One side of a robot's control box must be closed. It also carries the cooling openings and five switches. Datum: lower rear corner, seen with the front to the right; millimetres.

- The box is 230 long. The lid's gasket lies at height 169.
- M4 threads in the frame: 11.5 and 218.5 along, at 11.5 and 155.5 up. More in an inner wall: 116 along, at 93, 147 and 161 up.
- A 60 mm fan inside at (166, 114), with M4 threads on a 50 mm square. Air leaves by a second opening.
- A rain hood, 76 wide and 80 high, covers each opening, with screws on the same 50 mm square.
- Four brake release buttons and a key switch, for 16 mm holes. The buttons' collars are 22 across.
- Fingers must not reach the fan.
- Dripping water. It comes off for repairs.
- 20 a year.

Everything here is a hole in a flat sheet, so laser cutting makes it in one step and no tool is needed. I use 2 mm 5052: it doesn't rust where the coating gets scratched, and one fitter lifts it off easily.

The air outlet goes at (55, 114), level with the fan. The two hoods then leave a 35 mm strip between them, where the inner wall's screws stay within reach.

Each opening is seven slots, 4 mm wide, which fill a circle of about 54 mm. They keep fingertips out and leave about 1,250 mm² open. The fan's own threads take the hood's screws on one side. On the outlet side the four holes are 5.4 mm, for clinch nuts.

The switch holes are 16.2 mm and sit below the outlet's hood. The four buttons are 26 mm apart, so their collars clear each other by 4 mm, and the key is beside them.

The model, in build123d:

```python
"""Far panel, drawn in the robot's coordinates: the brief's datum, the lower rear corner, lies at X = 49, Y = 434. It is seen from inside the box, and Z = 0 is its outer face."""

from functools import cache
from math import acos, sin, sqrt, tan
from types import SimpleNamespace as Sizes
from build123d import *

CLEAR = {2: 2.4, 2.5: 2.9, 3: 3.4, 4: 4.5, 5: 5.5, 6: 6.6, 8: 9, 10: 11, 12: 12.5}
CLINCH = {4: (5.4, 7.9, 2), 5: (6.4, 8.7, 2), 6: (8.7, 11, 4)}  # self-clinching nuts: shank, body, height
BUTTON_HOLE = 16.2
GASKET_STOP = (5.3, 10, 2)
PROFILE_20 = Sizes(a=20, slot=6.2, lip=1.8, cavity=11, shoulder=3.4, depth=6.1, core=5, screw=5, bracket=(24, 18, 12.5))
BOX_X = (49, 279)
BOX_Z = (434, 607)
BOX_T = 4
BOX_END_T = 2
BOX_BAR = 15
RAIL_Z = 567
PARTITION_SCREWS = (527, 581, 595)
PARTITION_SCREW_X = 165
BOX_SOCKET_AT = (98, 553)
ARM_RELEASES, RELEASE_KEY_AT = [(x, z) for z in (488, 462) for x in (110, 84)], (138, 475)  # in the far panel
FAN_SQUARE = 50
FAN_AT = (215, 548)
OUTLET_X = 104
GRILLE_D = 54
GRILLE_SLOT = 4
GRILLE_PITCH = 7
BOX_BAR_X = (BOX_X[0] + BOX_T + BOX_BAR / 2, BOX_X[1] - BOX_T - BOX_BAR / 2)
BOX_BAR_Z = (BOX_Z[0] + BOX_T + BOX_BAR / 2, RAIL_Z + PROFILE_20.a / 2 + PROFILE_20.bracket[2])
LID_Z = BOX_Z[1] - BOX_END_T
RIM_Z = LID_Z - GASKET_STOP[2]
UNDER = (Align.CENTER, Align.CENTER, Align.MAX)


def corners(w, h, x=0, y=0):
    return [(x + i * w / 2, y + j * h / 2) for i, j in ((1, 1), (-1, 1), (-1, -1), (1, -1))]


def outline(points, plane=Plane.XY):
    """A closed sketch through (x, y) corners. A third number rounds the corner, or chamfers it if negative."""
    path = []
    for k, p in enumerate(points):
        here, before, after = Vector(*p[:2]), Vector(*points[k - 1][:2]), Vector(*points[(k + 1) % len(points)][:2])
        a, b = (before - here).normalized(), (after - here).normalized()
        half, size = acos(a.dot(b)) / 2, p[2] if len(p) > 2 else 0
        back = size / tan(half) if size > 0 else -size
        crown = here + (a + b).normalized() * (size / sin(half) - size) if size > 0 else None
        path.append((here + a * back, crown, here + b * back))
    with BuildSketch(plane) as sketch:
        with BuildLine():
            for k, (start, crown, end) in enumerate(path):
                if crown is not None:
                    ThreePointArc(start, crown, end)
                elif (end - start).length > 1e-6:
                    Line(start, end)
                if (path[(k + 1) % len(path)][0] - end).length > 1e-6:
                    Line(end, path[(k + 1) % len(path)][0])
        make_face()
    return sketch.sketch


def slab(points, t, plane=Plane.XY, mode=Mode.ADD):
    extrude(outline(points, plane), t, dir=plane.z_dir, mode=mode)


def rounded(points, r):
    return [(*p, r) for p in points]


def top(z):
    return Plane.XY.offset(z)


def drill(plane, points, d, depth):
    with Locations(*[plane.location * Pos(*p) for p in points]):
        Cylinder(d / 2, depth, align=UNDER, mode=Mode.SUBTRACT)


BOX_CORNERS = [(x, z) for x in BOX_BAR_X for z in BOX_BAR_Z]
VENTS = [FAN_AT, (OUTLET_X, FAN_AT[1])]
FAN_HOLES, OUTLET_HOLES = (corners(FAN_SQUARE, FAN_SQUARE, *at) for at in VENTS)


def box_panel(near):
    face = top(BOX_END_T)
    with BuildPart() as panel:
        slab(rounded([(BOX_X[0], BOX_Z[0]), (BOX_X[1], BOX_Z[0]), (BOX_X[1], RIM_Z), (BOX_X[0], RIM_Z)], 1), BOX_END_T)
        drill(face, [*BOX_CORNERS, *[(PARTITION_SCREW_X, z) for z in PARTITION_SCREWS]], CLEAR[4], BOX_END_T)
        if near:
            drill(face, [BOX_SOCKET_AT], 12.2, BOX_END_T)
        else:  # the brake release buttons and their key, the fan's grille and the air outlet
            drill(face, [*ARM_RELEASES, RELEASE_KEY_AT], BUTTON_HOLE, BOX_END_T)
            drill(face, FAN_HOLES, CLEAR[4], BOX_END_T)
            drill(face, OUTLET_HOLES, CLINCH[4][0], BOX_END_T)
            for x, z in VENTS:
                for rung in (GRILLE_PITCH * k for k in range(-3, 4)):
                    slab(rounded(corners(2 * round(sqrt(GRILLE_D**2 / 4 - rung**2)), GRILLE_SLOT, x, z + rung), GRILLE_SLOT / 2), BOX_END_T, mode=Mode.SUBTRACT)
    return panel.part


@cache
def make_far_panel():
    return box_panel(False)


result = make_far_panel()
```
